This part carries the winding of a 24 V solenoid and insulates it from the steel inside and at both ends. Yearly need: 3,000.

It slides over a steel tube of 15.9 mm. Its room in the coil case is 34.4 mm in diameter and 34.0 mm long. The winding is 3,050 turns of 0.265 mm copper wire, 168 mm² of copper in section, and fills 68% of its space. A 0.2 mm layer of tape goes over it and must not stand above the ends of the part.

The wire's start lies at the bottom of the winding and has to come out past all the layers without being crushed. The coil is powered continuously, reaches about 80 °C, and is impregnated in its case.

The copper needs 168 / 0.68 = 247 mm² of space, and the room is tight, so the walls are kept thin. An 18 mm barrel and 1.2 mm cheeks leave 31.4 x 7.85 mm for the wire. The cheeks are 34.1 mm across, level with the tape. Overall length is 33.8 mm.

PA6-GF30 suits thin, stiff, insulating walls and is injection moulded. The mould opens across the axis, so the cheeks thin by 0.15 mm toward their rims. The bore widens from 16.15 mm at the middle toward both ends, so that two cores can draw out. The cheeks' roots have a 0.5 mm radius.

A slot in one cheek, 1.5 mm wide, leads the wire's start out beside the layers. It is 0.5 mm deep at the barrel and, as the cheek thins, 0.5 - 0.15 = 0.35 mm at the rim, which clears the wire, about 0.3 mm thick with its enamel. A slot of 0.4 mm would keep only 0.25 mm at the rim, where the outer layers could press on the wire. The slot leaves 0.7 mm of cheek behind it. The gate sits on a flat at the rim, 0.8 mm clear of the case, so its stub can't jam there.

The part in CadQuery (millimetres):

```python
"""Bobbin."""

from math import radians, tan
import cadquery as cq

DRAFT = 1
BOBBIN_BORE, BOBBIN_BARREL, BOBBIN_D, BOBBIN_L, CHEEK, CHEEK_R = 16.15, 18, 34.1, 33.8, 1.2, 0.5
START_SLOT, GATE_FLAT = (1.5, 0.5), 16.4  # the gate's stub stands on a flat of the cheek, clear of the case
LEAN = tan(radians(DRAFT))


def turned(profile):
    """A solid of revolution about Z from (radius, z) corners."""
    return cq.Workplane("XZ").polyline(profile).close().revolve(360, (0, 0, 0), (0, 1, 0))


def barrel_roots(part):
    return part.edges("%CIRCLE").filter(lambda e: abs(2 * e.radius() - BOBBIN_BARREL) < 0.01)


end, taper = BOBBIN_L / 2, 0.15  # draft of bore and cheeks
half = [(BOBBIN_BORE / 2 + taper, end), (BOBBIN_D / 2, end), (BOBBIN_D / 2, end - CHEEK + taper), (BOBBIN_BARREL / 2, end - CHEEK)]
body = turned([(BOBBIN_BORE / 2, 0), *half, *[(r, -z) for r, z in half[::-1]]])
body = barrel_roots(body).fillet(CHEEK_R)

# the winding's start comes out along this slot
cheek_face = cq.Workplane("XY", origin=(0, 0, CHEEK - end))
slot = (
    cheek_face.center(0, BOBBIN_D / 2)
    .rect(START_SLOT[0], BOBBIN_D)
    .extrude(-START_SLOT[1])
    .cut(cheek_face.circle(BOBBIN_BARREL / 2 + 2 * CHEEK_R).extrude(-START_SLOT[1]))
)

# the flat falls away on both sides of the parting
flat = (
    cq.Workplane("XY")
    .polyline([(GATE_FLAT, 0), (GATE_FLAT - end * LEAN, -end), (BOBBIN_D, 0), (GATE_FLAT - end * LEAN, end)])
    .close()
    .extrude(end, both=True)
)

result = body.cut(slot).cut(flat)
```
